An ion gauge's collector delivers currents down to picoamperes, so its socket must be insulated from the earthed metal tube round it. This part lies between the two.

- Datum: the socket's rear shoulder, z = 0, gauge toward +z; mm.
- Tube: bore 8.0, front end at z = 21.8. The part is fitted from that end and must stay put without glue.
- Behind z = 0 a separate insulating spacer fills the tube.
- Ahead of the tube, at z = 22, stands the head's moulded front wall, with a 4.15 mm hole for the socket.
- Socket: body 4.2 across from z = 0 to 9, then 3.1 across to z = 22.2. It must float 0.3 sideways all along, and 0.2 lengthwise.
- The socket is pulled toward +z, with up to 10 N, when the head is taken off the gauge.
- Temperature up to 120 °C; 3,000 a year.

Picoampere signals need the lowest leakage, so the liner is PTFE, turned from rod.

It is 8.08 mm across in an 8.0 mm tube, and the 0.08 mm of interference holds it while the head is put together. Later it can't be counted on: at 120 °C the PTFE outgrows the tube by about 0.08 mm across, creeps, and may be loose once it cools. The spacer behind and the head's front wall, 0.2 mm ahead, then keep it in place, and the wall takes the 10 N pull. A 0.3 mm chamfer on the rear edge, which enters first, starts the press fit. The liner is 21.8 mm long and ends flush with the tube.

From the rear a counterbore, 5.0 mm wide and 9.2 mm deep, takes the socket's body with 0.2 mm of float lengthwise and, before the liner is pressed in, 0.4 mm all round. The hole then narrows to 3.9 mm, with the same float round the socket's front. The step between them is 0.55 mm wide and catches the body when the head is pulled off.

Holes of 4.8 and 3.7 mm would miss the 0.3 mm of sideways float: the tube's squeeze closes both holes by about 0.09 mm, and by about 0.13 mm at 120 °C, which would leave 0.25 mm cold and 0.23 mm hot. Where the PTFE creeps, the hot squeeze stays in it: once cool, the holes can be about 0.18 mm narrower than they were turned, which would leave 0.21 mm. Both holes are therefore turned 0.2 mm wider, which leaves 0.31 mm even then; the step still catches the 4.2 mm body.

Round the body, 1.5 mm of PTFE remains between socket and tube.

The part in OpenSCAD (millimetres):

```openscad
// Collector liner.

$fn = 96;

WALL = 2;
PLAY = 0.2;
FACE_Z = 30;
FACE_T = 3;
HOLE_D = 3.7;
BODY_D = 4.2;
BODY_L = 9;
BODY_Z = 5;
FLOAT = 0.3;
SQUEEZE = 0.2;  // the press fit and creep close the holes by up to 0.18
STEP_Z = BODY_Z + BODY_L + PLAY;
LINER_D = 8.08;
LINER_LEAD = 0.3;
SCREEN_L = FACE_Z - FACE_T + WALL - PLAY;
SPACER_L = BODY_Z + WALL;
eps = 0.01;

// Tube on z = 0, its outer edge chamfered by lead at the bottom
module tube(outside, bore, length, lead) {
    difference() {
        hull() {
            cylinder(d = outside - 2 * lead, h = length);
            translate([0, 0, lead])
                cylinder(d = outside, h = length - lead);
        }
        translate([0, 0, -eps])
            cylinder(d = bore, h = length + 2 * eps);
    }
}

// Insulates the collector's socket from its screen
module liner() {
    difference() {
        tube(LINER_D, HOLE_D + SQUEEZE, SCREEN_L - SPACER_L, LINER_LEAD);
        translate([0, 0, -eps])
            cylinder(r = (BODY_D + SQUEEZE) / 2 + FLOAT, h = STEP_Z - BODY_Z + eps);
    }
}

liner();
```
